A pool floor cleaner sucks dirt up through a slot, which a soft flap closes when the pump stops. This part holds down the flap's fixed edge.

- The slot is 24 mm wide and 168 mm long. The flap is silicone, 1.5 mm thick and 176 mm long, and lies on the slot's rim, which is 2.5 mm wide.
- Four thread-forming screws, 2.9 mm with 5.5 mm heads and 9.5 mm long, stand in a line 9 mm outside the slot's edge, 48 mm apart. The flap has 5.6 mm holes round them. Their posts are 5.8 mm across and end level with the slot's rim.
- Squeeze the flap by 0.2 to 0.3 mm along its edge, however hard the screws are driven. They need at least 6 mm of thread in the posts below.
- The flap must lift freely by 40 degrees, so nothing may reach over the slot.
- Chlorinated water, always wet.
- 30,000 a year.

The difficulty is to clamp soft silicone evenly without letting the screws crush it. So the part is a strip, ribbed on top, with four collars, which pass through the flap's holes and stand on the posts. They are 1.25 mm high, and the 1.5 mm flap is therefore squeezed by 0.25 mm at the screws, whatever their torque.

The collars are 5.4 mm across, 0.2 less than the flap's holes, with 3.3 mm bores for the screws. The strip is 2 mm thick, 12.7 mm wide and as long as the slot, 168 mm. It ends 1.3 mm short of the slot's edge, so the flap can bend there. Collar and strip together are 3.25 mm high, which leaves 6.25 mm of the 9.5 mm screw for its thread.

Between the screws a flat strip would be too limp. It overlaps the rim by 1.2 mm, where silicone of about 2.5 MPa, squeezed by 0.25 mm, pushes back with 0.5 N per mm. Over 48 mm that would bow a flat PP strip (1300 MPa, 8.5 mm⁴) up by 0.5 × 48⁴ / (384 × 1300 × 8.5) = 0.63 mm, so midway the flap would keep less than 0.1 mm of its squeeze, where 0.2 mm is needed. So the strip has a rib on its top, 1.6 mm thick at the root and 12 mm high, along the straight edge beside the slot. That makes it some 55 times as stiff and keeps the bow, shear included, to about 0.02 mm.

The rim also pushes 7 mm beside the line of the screws, with 0.5 × 48 = 24 N for each. From the collar to the rim, the 2 mm strip reaches out 4.4 mm and bends over a width of some 10 mm (6.7 mm⁴). It would give there by 24 × 4.4³ / (3 × 1300 × 6.7) = 0.08 mm, and only 0.05 mm is to spare. So it also has two cross ribs at each screw, 1.2 mm thick at the root and 6 mm high, from the long rib to the back edge. With their middles 4.5 mm either side of the screw's, they clear its head. They make the strip some 25 times as stiff there, and it then gives by less than 0.02 mm, nearly all of it in shear. Together with the bow, that stays within the 0.05 mm.

It is injection moulded in PP, which chlorinated water doesn't harm. The mould parts through the strip, and the collars draw straight out on one side and the ribs, with 0.5 degrees of draft, on the other.

The model, in OpenSCAD:

```openscad
// Flap keeper. Clamps the mouth flap; its collars pass through the flap and take the screws' force. The origin is the middle of the slot, level with its rim.

$fn = 96;
eps = 0.01;

CLEAR_D = 3.3;
MOUTH_X = 12;
MOUTH_Y = 84;
MOUTH_SCREWS = [for (y = [-72, -24, 24, 72]) [-21, y]];
KEEPER_T = 2;
KEEPER_COLLAR_D = 5.4;
FLAP_GRIP = 1.25;
// thickness at the root, height
EDGE_RIB = [1.6, 12];
CROSS_RIB = [1.2, 6];
RIB_DRAFT = 0.5;
CROSS_RIB_Y = 4.5;  // either side of each screw, clear of its head

top = FLAP_GRIP + KEEPER_T;
back = MOUTH_SCREWS[0][0] - 5;
edge = -MOUTH_X - 1.3;
edge_t = EDGE_RIB[0];
edge_h = EDGE_RIB[1];
cross_t = CROSS_RIB[0];
cross_h = CROSS_RIB[1];

module oblong(u0, u1, v0, v1, radius) {
    offset(r = radius) offset(delta = -radius)
        translate([u0, v0]) square([u1 - u0, v1 - v0]);
}

// A rib standing on the strip; all four sides lean inward by the draft.
module rib(u0, u1, v0, v1, height) {
    size = [u1 - u0, v1 - v0];
    inset = 2 * height * tan(RIB_DRAFT);
    translate([(u0 + u1) / 2, (v0 + v1) / 2, top])
        linear_extrude(height, scale = [1 - inset / size[0], 1 - inset / size[1]])
            square(size, center = true);
}

difference() {
    union() {
        translate([0, 0, FLAP_GRIP])
            linear_extrude(KEEPER_T)
                oblong(back, edge, -MOUTH_Y, MOUTH_Y, 3);

        // the long rib keeps the strip from bowing between the screws, and the cross ribs keep its edge down beside them
        rib(edge - edge_t, edge, 3 - MOUTH_Y, MOUTH_Y - 3, edge_h);
        for (p = MOUTH_SCREWS, s = [1, -1]) {
            y = p[1] + s * CROSS_RIB_Y;
            rib(back, edge - edge_t / 2, y - cross_t / 2, y + cross_t / 2, cross_h);
        }

        for (p = MOUTH_SCREWS)
            translate(p) cylinder(d = KEEPER_COLLAR_D, h = FLAP_GRIP + KEEPER_T / 2);
    }

    for (p = MOUTH_SCREWS)
        translate([p[0], p[1], -eps]) cylinder(d = CLEAR_D, h = top + 2 * eps);
}
```
